This piece joins a zoom camera to the end of the tilt shaft that swings it. Both neighbours are settled.

Measure from the shaft's axis, on the outer face of its hub. The hub is 34 mm across, with two M4 threads 11.5 mm fore and aft. The camera hangs in a band clamp whose foot is 14 mm wide and 54 high, with M4 threads 22 mm above and below the axis. The foot's screws must come from the hub's side. The hub is slid onto the shaft and pinned only once the bracket and the camera are on it.

The camera's axis is to lie 47 mm outboard of the hub's face. It weighs 2 kg, and recovery brings 3 g. Inboard, the head's round column comes within 6 mm of the hub's face, and nothing may touch it as the camera tilts. Permanent sea water. One per vehicle, 12 vehicles a year.

With 6 mm to the column there is no call for a bend: a flat plate between hub and clamp does the job. It is laser cut from 3 mm 316 and passivated for the sea.

The four 4.5 mm holes form a cross. The hub's pair lies fore and aft, so its screw heads pass the clamp's 14 mm foot with 1 mm to spare on each side. The clamp's pair lies above and below, where the heads clear the hub's rim by 1.5 mm. Those heads are 4 mm high, which leaves 2 mm to the column.

At 3 g the camera pulls with 59 N, 44 mm off the plate. The clamp's screws turn that into about 59 N each, 22 mm from the hub's screw line. Across 38 mm less two holes this makes 30 MPa. The outline is 38 × 58 mm with 12 mm corners.

The part in build123d (millimetres):

```python
"""Camera bracket, laid flat: z = 0 is the hub's face and z (UP) points outboard; x runs fore and aft, y up and down on the vehicle."""

from build123d import *

UP = (0, 0, 1)
SIDES = (-1, 1)
CLEAR = {2: 2.4, 3: 3.4, 4: 4.5, 5: 5.5, 6: 6.6, 8: 9, 10: 11}
HUB_SCREW = 11.5
SHEET = 3
CAMERA_SPAN = 22


def at(point, out=UP, across=None):
    """The place at a point whose z axis is out."""
    return Plane(origin=point, x_dir=across, z_dir=out).location


def frame_of(x0, x1, y0, y1, r=0):
    return [(x0, y0, r), (x1, y0, r), (x1, y1, r), (x0, y1, r)]


def outline(corners):
    """A sketch through corners (u, v) or (u, v, radius)."""
    if sum(a[0] * b[1] - a[1] * b[0] for a, b in zip(corners, [*corners[1:], corners[0]])) < 0:
        corners = corners[::-1]
    with BuildSketch(mode=Mode.PRIVATE) as sketch:
        Polygon(*[c[:2] for c in corners], align=None)
        for u, v, r in (c for c in corners if len(c) > 2 and c[2]):
            fillet(sketch.vertices().sort_by_distance((u, v, 0))[0], r)
    return sketch.sketch


def slab(shape, low, high, plane=Plane.XY, mode=Mode.ADD):
    """Extrudes a sketch, or a list of corners, between two heights over a plane."""
    sketch = outline(shape) if isinstance(shape, list) else shape
    extrude(plane.offset(low) * sketch, amount=high - low, dir=plane.z_dir, mode=mode)


def holes(points, out, d, depth):
    """Holes from points on a face that looks along out."""
    with Locations(*[at(p, out) for p in points]):
        Cylinder(d / 2, depth, align=(Align.CENTER, Align.CENTER, Align.MAX), mode=Mode.SUBTRACT)


with BuildPart() as bracket:
    slab(frame_of(-19, 19, -CAMERA_SPAN - 7, CAMERA_SPAN + 7, 12), 0, SHEET)
    holes([(s * HUB_SCREW, 0, SHEET) for s in SIDES] + [(0, s * CAMERA_SPAN, SHEET) for s in SIDES], UP, CLEAR[4], SHEET)

result = bracket.part
```
